Our bag gripper scoops bags off a roller conveyor with rows of fingers. Please design one finger; all are the same, and we need 7,200 a year.

It is fixed to the inner face of a jaw plate, 8 mm thick and 130 mm high. Measure down the plate from its top edge: there are 6.6 mm holes at 20 and 118 mm, and the plate can be grooved to suit you. With the jaw shut, the plate leans 15° inward at the bottom. The bag's underside then lies 200 mm down, level, and the finger should reach at least 110 mm under it.

The finger dips into a 40 mm gap between rollers, with room wanted on both sides. Twelve fingers share 650 N, but not evenly: allow 110 N at the tip. It is dragged out from under paper bags all day, so nothing may snag or shed paint.

A round finger slides out of a bag without cutting it, and a tube is light. I use 304 tube, 20 mm across with a 3 mm wall, bent once and polished; there is no coating to wear off. It leaves 10 mm on either side in the roller gap.

The plate leans 15°, so a bend of 75° brings the tip level. The two centre lines meet 212 mm down the plate, which puts the top of the tip level with 200 on the plate's face. The level leg is 135 mm long. The bend's radius is 40 mm, twice the tube's diameter.

Two M6 threads go through both walls, at 20 and 118 mm. The walls give only 3 mm of thread each, so the screw uses both.

The lower thread is the weakest section, with 334 mm³ left. With 110 N at 160 mm it sees 53 MPa, far below yield. The tube starts 5 mm below the plate's top edge, which leaves room for a plug in the end. The tip is drawn open too, and its cut edge would catch the paper. Before use it must get a domed plug for 20 x 3 tube, flush with the outside.

The part in CadQuery (millimetres):

```python
"""Finger. The origin is on the axis that the jaw swings about, and y points up along the plate: its top edge is at y = -80 and its inner face at x = 28."""

import math
import cadquery as cq

PLATE = (650, 130, 8)
PLATE_OUT = 36
PLATE_FROM = 80
FINGER_D = 20
FINGER_KNEE = 292
FINGER_TIP = 135
FINGER_BEND = 75
FINGER_R = 40
FINGER_SCREWS = (100, 198)
FINGER_SCREW_D = 6
FINGER_BED = 2  # the depth of the round groove that keeps a finger from rolling
FINGER_WALL, FINGER_CAP = 3, 5


def polar(r, angle, about=(0, 0)):
    return about[0] + r * math.cos(math.radians(angle)), about[1] + r * math.sin(math.radians(angle))


FINGER_OUT = PLATE_OUT - PLATE[2] + FINGER_BED - FINGER_D / 2
KNEE = (FINGER_OUT, -FINGER_KNEE)
BEND_LENGTH = FINGER_R * math.tan(math.radians(FINGER_BEND / 2))  # from the knee to either end of the bend

path = (
    cq.Workplane("XY")
    .moveTo(FINGER_OUT, -PLATE_FROM - FINGER_CAP)
    .lineTo(FINGER_OUT, -FINGER_KNEE + BEND_LENGTH)
    .tangentArcPoint(polar(BEND_LENGTH, 270 - FINGER_BEND, KNEE), relative=False)
    .lineTo(*polar(FINGER_TIP, 270 - FINGER_BEND, KNEE))
)

tube = (
    cq.Workplane("XZ", origin=(FINGER_OUT, -PLATE_FROM - FINGER_CAP, 0))
    .circle(FINGER_D / 2)
    .circle(FINGER_D / 2 - FINGER_WALL)
    .sweep(path)
)

taps = (
    cq.Workplane("YZ", origin=(FINGER_OUT + FINGER_D / 2, 0, 0))
    .pushPoints([(-d, 0) for d in FINGER_SCREWS])
    .circle(FINGER_SCREW_D / 2)
    .extrude(-FINGER_D)
)

result = tube.cut(taps)
```
